Behind a gantry's tall mast stands an aluminium back plate, 8 mm thick, whose right edge is free and tends to flutter when the mast stops. Stiffen that edge from 135 to 1,520 mm above the drive axis. From the mast's centre line, the mast ends at 55 mm and the plate at 118 mm; below a height of 930 mm the plate widens, to 236 mm at a height of 135 mm. The plate has holes for M6 screws, 20 mm long and put in from its rear, 100 mm from the centre line at heights of 175, 610, 1,045 and 1,480 mm. Someone may lean on the edge with 100 N. It is used indoors, ten a year.

A straight row of screws needs only a straight bar. This one is sawn from 30 x 20 mm 6061 flat bar to 1,385 mm, drilled and tapped in a jig, and anodised.

The 30 mm side lies on the plate, which gives the screws a broad seat, and the bar stands off by 20 mm. Stiffness grows with the cube of that depth, so on its narrow side the bar would have a second moment of 45,000 mm⁴. Lying flat it has 20,000, which is enough. The free strip of the plate's upper part, 63 x 8 mm, has only 2,700. Midway between screws 435 mm apart, 100 N bends the bar by 0.12 mm.

It lies between 85 and 115 mm from the centre line, so it clears the mast by 30 mm and stays at least 3 mm inside the plate's edge. Below 930 mm the edge slants away, to 121 mm outside the bar at a height of 135 mm, and the bar doesn't stiffen it there. Taken as a strip that juts 181 mm from the mast and is as wide, the bare plate gives 4 x 100 x 181² / (69,000 x 8³) = 0.37 mm when someone leans on it with 100 N. So from 135 to 930 mm the brief isn't met: that part of the edge needs a second bar along the slant, up to where it meets this one, and holes for its screws in the plate.

The four M6 threads are blind, 13.5 mm deep, which leaves the front face plain. Screwing it on keeps welding heat away from a long thin edge.

The model, in CadQuery:

```python
"""Edge rib. x runs up from the drive axis, y to the left from the mast's centre line, seen from the front, and z forward out of the plate,
whose front face is z = -18."""

import cadquery as cq

PITCH = {3: 0.5, 4: 0.7, 5: 0.8, 6: 1, 8: 1.25, 14: 1.5, 20: 1.5}  # M14 and M20 are fine threads
TAP_DRILL = {3: 2.5, 4: 3.3, 5: 4.2, 6: 5, 8: 6.8, 14: 12.5, 20: 18.5}


def spaced(first, last, count):
    return [first + (last - first) * k / (count - 1) for k in range(count)]


MAST_T = 20
BACK_TOP = 1520
BACK_SEAT_DEEP = 2
BACK_FACE = BACK_SEAT_DEEP - MAST_T
RIB_W, RIB_T, RIB_Y, RIB_FROM = 30, 20, -100, 135
RIB_SCREWS = spaced(RIB_FROM + 40, BACK_TOP - 40, 4)
RIB_HOLES = [(x, RIB_Y) for x in RIB_SCREWS]

d = 6
depth = 13.5
drill_depth = depth + 3 * PITCH[d]  # a blind thread is drilled three pitches deeper

result = (
    cq.Workplane("XY", origin=(0, 0, BACK_FACE))
    .moveTo((RIB_FROM + BACK_TOP) / 2, RIB_Y)
    .rect(BACK_TOP - RIB_FROM, RIB_W)
    .extrude(RIB_T)
    .pushPoints(RIB_HOLES)
    .circle(d / 2)
    .cutBlind(depth)
    .pushPoints(RIB_HOLES)
    .circle(TAP_DRILL[d] / 2)
    .cutBlind(drill_depth)
)
```
